In a resin dispensing valve, a small shaft turns the element of a throwaway mixing tube. Heights are from the roof of the chamber where the tube is clamped.

- Element's slot: 2.8 x 5.4 mm, from 5.25 to 14.25 below the roof. It must go on either way round and drop off with its tube.
- Pressure seal, 5 mm bore, from 0 to 3.6 above, with resin at up to 12 bar.
- Two ball bearings, 5 mm bore, side by side from 29 to 39 above.
- Coupling, 5 mm bore, from 57 up, gripping 10 mm with an M3 set screw at 63.
- 0.32 N m continuous, 0.95 peak, 3,000 rpm.
- The resin carries abrasive filler; solvent follows it.
- 120 a year.

Seal, bearings and coupling all have 5 mm bores, so this is a plain 5 mm shaft, 80 mm long: 13 below the roof and 67 above it. Filler gets under the seal's lip and would wear a soft shaft. I therefore turn it from 420 stainless, harden it and grind it. Both ends have a 0.5 mm chamfer, so it enters the bearings without scoring them. The seal needs more, because the tongue passes through it: left sharp, the milled shoulder behind the tongue would be a 5 mm edge that cuts the lip. That shoulder therefore has a 0.5 mm chamfer too. The tongue's long edges are rounded to 0.2 mm, and the short ones at its end are stoned smooth. The tongue is 4.8 mm wide, so that grinding the shaft to 5 mm can't sharpen them again.

The lower end is milled to a tongue 2.6 mm thick and 8 long. It has 0.1 mm of play on each side in the slot, and two equal flats, so the element fits either way round and nothing holds it when the tube comes off. The end stops 1.25 mm short of the slot's bottom, so it can't push on the element.

The tongue is the weakest section. At the 0.95 N m peak it sees 950 / (0.242 × 4.8 × 2.6²) = 121 MPa in shear, which is low for hardened steel.

The coupling would slip on a round shaft. Its M3 screw pushes with about 1,500 N but can't bite into hardened steel, so it would hold by friction alone. With a trace of oil (friction 0.1), screw and bore together would hold 2 × 0.1 × 1,500 × 2.5 = 750 N mm, or 0.75 N m, against the peak of 0.95. The shaft therefore has a flat along its top 8 mm, 0.6 mm deep and 3.2 wide, for the screw to sit on. To turn in the coupling, it must now push the screw back by one edge of its 2 mm tip, 1 mm off centre. That takes 1,500 × 1 = 1,500 N mm, or 1.5 N m, before friction is counted.

CAD program (build123d, mm):

```python
"""Mixer shaft, upright; the chamber's roof is at z = -17."""

from build123d import *

CUT = Mode.SUBTRACT
TONGUE = (2.6, 8)
MIXER_SHAFT = (-30, 50)


def span(middle, size):
    return middle - size / 2, middle + size / 2


def block(xs, ys, zs, mode=Mode.ADD):
    with Locations(tuple(sum(s) / 2 for s in (xs, ys, zs))):
        Box(*(abs(b - a) for a, b in (xs, ys, zs)), mode=mode)


def lathe(*profile, place=Location(), mode=Mode.ADD):
    """A closed profile of (diameter, z), turned about z."""
    with BuildSketch(Plane.XZ) as section:
        Polygon(*[(d / 2, z) for d, z in profile], align=None)
    add(place * revolve(section.sketch, Axis.Z, mode=Mode.PRIVATE), mode=mode)


low, high = MIXER_SHAFT
shoulder = low + TONGUE[1]
with BuildPart() as shaft:
    lathe((0, low), (4.8, low), (4.8, shoulder + 0.5), (0, shoulder + 0.5))  # under 5, so that grinding leaves its edges round
    for s in (-1, 1):  # the tongue drives the mixing element either way round, and lets it drop off with its tube
        block(span(0, 5), (s * TONGUE[0] / 2, s * 2.5), (low, shoulder + 0.5), CUT)
    fillet([e for e in shaft.edges().filter_by(Axis.Z) if abs(e.center().Y) > 1], 0.2)  # these edges pass through the seal
    lathe((3.8, low), (5.8, low), (5.8, low + 1), mode=CUT)  # the end's chamfer; its short edges are stoned smooth
    # the chamfer at the shoulder leads the seal's lip onto the shaft
    lathe((0, shoulder), (4, shoulder), (5, shoulder + 0.5), (5, high - 0.5), (4, high), (0, high))
    block(span(0, 5), (-3, -1.9), (high - 8, high), CUT)  # the coupling's set screw sits on this flat

result = shaft.part
```
